A turntable has five identical push buttons, so 15,000 are needed a year. Each carries the finger's push through the front panel to a latching switch.

- Switch stem: 3.3 mm square. Its tip stands 5 mm in front of the panel's front face when out, and level with that face when latched in.
- Panel: 4 mm thick, with an 8.5 mm round hole centred on the stem. The switch body starts 11 mm behind the panel's front face.
- The button must stand at least 10 mm proud when latched, so that it can be found by touch.
- It must stay on the stem without glue, and take a 20 N push.
- Black, for indoor use.

Fifteen thousand a year of one small shape suits injection moulding, in black ABS.

The body is 7.2 mm across at the rear, which leaves 0.65 mm all round in the panel, and narrows by 0.5° of draft. It is 26 mm long. With the stem 8 mm deep in its socket, it stands 23 mm proud when out and 18 mm when latched.

The socket is 3.5 mm square, so the stem enters freely. A small rib on each side then overlaps the stem by 0.1 mm and is crushed as the button goes on. This grips without needing a close moulding tolerance. The ribs taper over their first millimetre to start the stem.

Beyond the socket a 3 mm core keeps the walls near 2 mm, so the front does not sink. The stem's corners bear on the ledge round this core: 20 N on about 3.8 mm² is 5 MPa.

The part in CadQuery (millimetres):

```python
"""Button. Its rear end is z = 0, and z points at the finger.

The rear end lies 3 mm behind the panel's front face when out, and 8 mm when latched.
"""

from math import radians, tan
import cadquery as cq

BUTTON_D = 7.2
BUTTON_L = 26
STEM = 3.3
STEM_IN = 8
SOCKET_PLAY, CRUSH = 0.2, 0.1  # how much wider the socket is than the stem, and how far each of its ribs is crushed


def rod(d, z0, z1, draft=0):
    """A round feature, d across at z0, that narrows by its draft."""
    end = d / 2 - abs(z1 - z0) * tan(radians(draft))
    return (
        cq.Workplane("XZ")
        .polyline([(0, z0), (d / 2, z0), (end, z1), (0, z1)])
        .close()
        .revolve(360, (0, 0), (0, 1))
    )


def crush_ribs(size, z0, z1):
    """Ribs with a lead-in at z0, one on each side of the square stem that they grip."""
    rib = rod(1, z0 + 1, z1).union(rod(1, z0 + 1, z0, 20)).val()
    return (
        cq.Workplane("XY")
        .polarArray(size / 2 + 0.5 - CRUSH, 0, 360, 4)
        .eachpoint(lambda loc: rib.moved(loc))
    )


button = rod(BUTTON_D, 0, BUTTON_L, 0.5).faces(">Z").edges().fillet(0.8)

# Grips the square stem.
socket = cq.Workplane("XY").box(
    STEM + SOCKET_PLAY, STEM + SOCKET_PLAY, STEM_IN, centered=(True, True, False)
)
button = button.cut(socket).union(crush_ribs(STEM, 0, STEM_IN))

button = button.cut(rod(3, STEM_IN, BUTTON_L - 2, 0.6))

result = button
```
